A vacuum pump's drive bearing runs in a closed room that must stay full of oil. The room lies lower than the pump's oil bath and fills from it by gravity; a separate vent lets its air out. Design the inlet that stands in the bath.
- It stands on a level plate, 10 mm thick. A 4 mm oil way starts right under the plate, so nothing may project below.
- Oil normally stands 48 mm above the plate. After a stop under vacuum it can fall to 37 mm, and the bearing must still be fed.
- Dirt and water settle on the plate and should stay out of the bearing.
- Both ends are at atmospheric pressure, so the oil has only its own head to drive it.
- Room: 7 mm round the axis, and 90 mm upward to a roof.
- Mineral oil at up to 75 °C, day and night.
- Yearly need: 1,000.

This inlet must stay covered at the lowest oil level, yet draw from above the dirt. A mouth 25 mm over the plate does both: it is 12 mm under the 37 mm that remain after a stop, and well clear of what settles.

The bore is 4 mm from end to end, as wide as the oil way below. Gravity alone moves the oil, so I put no restriction in it.

The pipe is turned from 10 mm hexagon brass bar. The flats are there for the spanner without any milling, and the corners keep within 5.8 mm of the axis. Brass cuts freely and won't rust where water gets into the oil.

An M8 thread holds it, with sealant. It reaches 9 mm down into the 10 mm plate, so it can't touch the deck underneath. A 2 mm relief under the hexagon lets the shoulder seat on the plate.

The model, in CadQuery:

```python
"""Feed pipe."""

from math import sqrt
import cadquery as cq

SEAT_T = 10
JET_FLATS, JET_THREAD, JET_L, JET_RELIEF, JET_NECK_D = 10, 8, 9, 2, 6.2
JET_WAY_D = 4
SIGHT_Z = 58
SIGHT_WINDOW = 18
FEED_UNDER = 14
FEED_H = SIGHT_Z - SIGHT_WINDOW / 2 - FEED_UNDER - SEAT_T


def turned(points):
    """Revolves corners (r, z) about the z axis."""
    return cq.Workplane("XZ").polyline(points).close().revolve(360, (0, 0, 0), (0, 1, 0))


def hexagon(flats, z0, z1):
    """A hexagon with its corners chamfered at both ends."""
    corner, edge = flats / sqrt(3), 0.06 * flats
    return (
        cq.Workplane("XY", origin=(0, 0, z0))
        .polygon(6, 2 * corner)
        .extrude(z1 - z0)
        .intersect(turned([(0, z0), (flats / 2 - 0.05, z0), (corner + 0.05, z0 + edge), (corner + 0.05, z1 - edge), (flats / 2 - 0.05, z1), (0, z1)]))
    )


height = FEED_H

r, root = JET_THREAD / 2, JET_NECK_D / 2
thread = turned([(0, -JET_L), (root, -JET_L), (r, r - root - JET_L), (r, -JET_RELIEF), (root, -JET_RELIEF), (root, 0), (0, 0)])
way = cq.Workplane("XY", origin=(0, 0, -JET_L - 1)).circle(JET_WAY_D / 2).extrude(JET_L + height + 2)

result = hexagon(JET_FLATS, 0, height).union(thread).cut(way)
```
